The first reduction of a gear motor brings 1,420 rpm down to about 460 rpm, and this is its driven wheel. The mating pinion has 21 teeth of normal module 1.5, with a 20° pressure angle, a 20° right-hand helix and no shift, and its axis is 68.64 mm away. The wheel sits on a 28.02 mm shaft end, between a taper bearing's cone at 0 and a 35 mm clamping washer; the shaft ends at 19 mm. The key is 8 mm wide and stands 3 mm above the shaft. To get there, the wheel is lowered through a gap of 23 mm between the shaft's end and the housing wall. It carries 114 N m at the peak, both ways, in oil. Plan for 3,000 a year.

A plain disc does the job. It is 20 mm thick, which leaves 3 mm in the gap it is lowered through. It also stands 1 mm past the shaft's end, so the washer presses on the wheel and not on the shaft, and clamps it against the bearing cone. A hub that stood out by more than 3 mm would not pass the gap.

The ratio and centre distance give 65 left-hand teeth and a tip diameter of 106.8 mm. At the peak the teeth carry 114 / 0.0519 = 2.2 kN. The bore is 28 H6, a light press on the seat, with a keyway 3.3 mm deep.

The wheel is forged in 20MnCr5, turned, broached and hobbed. It is case-hardened for the tooth load, which distorts it a little, so the bore is ground true afterwards, and then the flanks are ground to ISO 1328 grade 6 for the running speed.

The model, in build123d:

```python
"""First wheel."""

from math import acos, atan, cos, degrees, pi, radians, sin, tan
from build123d import *

FIRST_WHEEL = dict(teeth=65, module=1.5, helix=-20, shift=0, width=20)
PRESSURE_ANGLE, BACKLASH = 20, 0.07  # off each tooth: 0.14 on the pitch circles of a pair


def pitch_radius(gear):
    return gear["teeth"] * gear["module"] / cos(radians(gear["helix"])) / 2


def tip_radius(gear):
    return pitch_radius(gear) + gear["module"] * (1 + gear["shift"])


def twist(gear, length):
    """Degrees that a tooth winds over this length."""
    return degrees(length * tan(radians(gear["helix"])) / pitch_radius(gear))


def polar(r, angle):
    return r * cos(radians(angle)), r * sin(radians(angle))


KEYS = {16: (5, 5, 20, 3, 2.3), 22: (6, 6, 25, 3.5, 2.8), 28: (8, 7, 18, 4, 3.3), 30: (8, 7, 32, 4, 3.3), 50: (14, 9, None, 5.5, 3.8),
        75: (20, 12, 50, 7.5, 4.9)}  # DIN 6885: width, height, length, depth in the shaft, depth in the hub
FIRST_SEAT = 28


def turned(profile, arc=360):
    """A body of revolution about z from (radius, height) corners."""
    with BuildPart() as body:
        with BuildSketch(Plane.XZ):
            Polygon(*profile, align=None)
        revolve(axis=Axis.Z, revolution_arc=arc)
    return body.part


def rectangle(u0, u1, v0, v1):
    return [(u0, v0), (u1, v0), (u1, v1), (u0, v1)]


def keyed_bore(d, start, end, edge=1):
    """A hub's chamfered bore with its keyway toward +x."""
    r = d / 2
    with BuildPart() as bore:
        add(turned([(0, start), (r + edge, start), (r, start + edge), (r, end - edge), (r + edge, end), (0, end)]))
        with Locations((0, 0, start)):
            Box(r + KEYS[d][4], KEYS[d][0], end - start, align=(Align.MIN, Align.CENTER, Align.MIN))
    return bore.part


def helical_teeth(gear):
    """Involute teeth from z = 0 up; a tooth starts on +x."""
    teeth, module, shift = gear["teeth"], gear["module"], gear["shift"]
    pitch, tip = pitch_radius(gear), tip_radius(gear)
    angle = atan(tan(radians(PRESSURE_ANGLE)) / cos(radians(gear["helix"])))
    base, root = pitch * cos(angle), tip - 2.25 * module

    def half_tooth(r):
        roll = acos(min(base / r, 1))
        return degrees((pi / 2 + 2 * shift * tan(radians(PRESSURE_ANGLE))) / teeth - BACKLASH / 2 / pitch + tan(angle) - angle - tan(roll) + roll)

    radii = [root + (tip - root) * k / 6 for k in range(7)]
    flank = [Vector(polar(r, half_tooth(r))) for r in radii]
    other = [Vector(polar(r, 360 / teeth - half_tooth(r))) for r in radii]
    one = [Edge.make_three_point_arc(polar(tip, -half_tooth(tip)), (tip, 0), flank[-1]), Edge.make_spline(flank[::-1]),
           Edge.make_three_point_arc(flank[0], polar(root, 180 / teeth), other[0]), Edge.make_spline(other)]
    outline = Wire([edge.rotate(Axis.Z, 360 * k / teeth) for k in range(teeth) for edge in one])
    return Solid.extrude_linear_with_rotation(Face(outline), (0, 0, 0), (0, 0, gear["width"]), twist(gear, gear["width"]))


def wheel(gear, bore, hub_r, start, end):
    """Teeth from z = 0 on a keyed hub that runs from start to end."""
    with BuildPart() as part:
        add(helical_teeth(gear))
        if hub_r:
            add(turned(rectangle(0, hub_r, start, end)))
        add(keyed_bore(bore, start, end), mode=Mode.SUBTRACT)
    return part.part


FIRST_WHEEL_HUB = (FIRST_SEAT, 0, 0, FIRST_WHEEL["width"])

result = wheel(FIRST_WHEEL, *FIRST_WHEEL_HUB)
```
